Needed: the mount for a small servo drive on a robot's carriage, 300 a year.

Datum: the carriage plate's top is z = 0, the belt's middle plane is x = 0, the pulley's axis is y = 0.
- The axis lies along x at z = 43. The belt leaves toward -y and pulls with 760 N, both strands together. The drive's peak torque at the pulley is 18 N m, either way.
- The reducer's flange sits at x = 32, with its body beyond. It has a 52 mm spigot 5 mm long and four M5 threads on a 62 mm circle. Motor and reducer weigh 2.7 kg.
- The pulley is 34 mm wide, centred on x = 0, 52 mm across its flanges. Its 28 mm hub reaches to 8 mm from the reducer's flange.
- The plate is 24 mm aluminium and may be tapped. Free room on it: y from -42 to 41, x from -27 upward.
- The drive must come out upward, without reaching below the plate.

The belt pulls 43 mm above the plate, which gives 760 x 0.043 = 33 N m of overturning. The drive's peak torque adds 18 N m when the upper strand pulls, so the bracket sees up to 51 N m. I make it an L milled from 6061 bar: a 12 mm upright for the reducer and a 10 mm foot under the pulley. In one piece, the reducer's seat and the foot stay square to each other.

The foot is 78 mm long, which uses the room along y. Two M6 go down through it 33 mm either side of the axis, just clear of the pulley's 26 mm radius, so a key reaches them from above once the belt is off; its strands run over the screw at y = -33. The one farther from the belt is 72 mm from the tipping edge and takes up to about 700 N. The pulley's flange clears the foot by 7 mm.

The reducer's spigot sits in a 52.02 mm bore, 5.5 mm deep. Behind it a 32 mm hole lets the pulley's hub in. The four M5 heads are sunk from the pulley side and clamp 6.5 mm.

The model, in CadQuery:

```python
"""Cross bracket, drawn in the carriage's coordinates: the brief's datum point lies at (-95, -73, 574), with the axes the same way."""

import math
import cadquery as cq

CHEEK_T = 12
LEAD_IN = 0.5
ROLLER_GAP = 40
CARRIAGE_Z1 = 574
CROSS_FOOT_L = 28
CROSS_FOOT_T = 10
CROSS_BELT_X = -95
CROSS_BELT_Z = 617
CROSS_PULLEY_Y = -73
SERVO_400 = dict(gear_spigot=52, gear_circle=62, gear_m=5, out=16)
GEAR_SPIGOT_L = 5
LEFT = (-1, 0, 0)
FRONT = (0, -1, 0)
CLEAR = {2.9: 3.4, 3: 3.4, 4: 4.5, 5: 5.5, 6: 6.6, 8: 9, 12: 13.5}
SINK = {4: 8, 5: 9.5, 6: 11, 8: 14.5}

CHEEK_OUT = ROLLER_GAP / 2 + CHEEK_T

x, y0, top = CROSS_BELT_X + CHEEK_OUT, CROSS_PULLEY_Y - 39, CROSS_BELT_Z + 36
width = 2 * 39

cheek = (
    cq.Workplane("XY", origin=(x - CHEEK_T, y0, CARRIAGE_Z1))
    .box(CHEEK_T, width, top - CARRIAGE_Z1, centered=False)
    .edges("|X and >Z")
    .fillet(14)
)
foot = cq.Workplane("XY", origin=(x - CHEEK_T - CROSS_FOOT_L, y0, CARRIAGE_Z1)).box(
    CROSS_FOOT_L + CHEEK_T, width, CROSS_FOOT_T, centered=False
)
bracket = cheek.union(foot)

# A bore with a lead-in chamfer.
outside = cq.Workplane("YZ", origin=(x, CROSS_PULLEY_Y, CROSS_BELT_Z))
bracket = (
    bracket.copyWorkplane(outside)
    .circle((SERVO_400["gear_spigot"] + 0.02) / 2)
    .cutBlind(-(GEAR_SPIGOT_L + 0.5))
    .faces(">X")
    .edges("%CIRCLE")
    .edges(cq.selectors.RadiusNthSelector(-1))
    .chamfer(LEAD_IN)
)

inside = cq.Workplane(cq.Plane(origin=(x - CHEEK_T, CROSS_PULLEY_Y, CROSS_BELT_Z), xDir=FRONT, normal=LEFT))
grip = GEAR_SPIGOT_L + 1.5
pitch = SERVO_400["gear_circle"] / math.sqrt(2)
bracket = (
    bracket.copyWorkplane(inside)
    .circle((SERVO_400["out"] + 16) / 2)
    .cutBlind(-CHEEK_T)
    .copyWorkplane(inside)
    .rarray(pitch, pitch, 2, 2)
    .cboreHole(CLEAR[SERVO_400["gear_m"]], SINK[SERVO_400["gear_m"]], CHEEK_T - grip, CHEEK_T)
)

foot_top = cq.Workplane("XY", origin=(CROSS_BELT_X + 3, CROSS_PULLEY_Y, CARRIAGE_Z1 + CROSS_FOOT_T))
bracket = (
    bracket.copyWorkplane(foot_top)
    .pushPoints([(0, -33), (0, 33)])
    .hole(CLEAR[6], CROSS_FOOT_T)
)

result = bracket
```
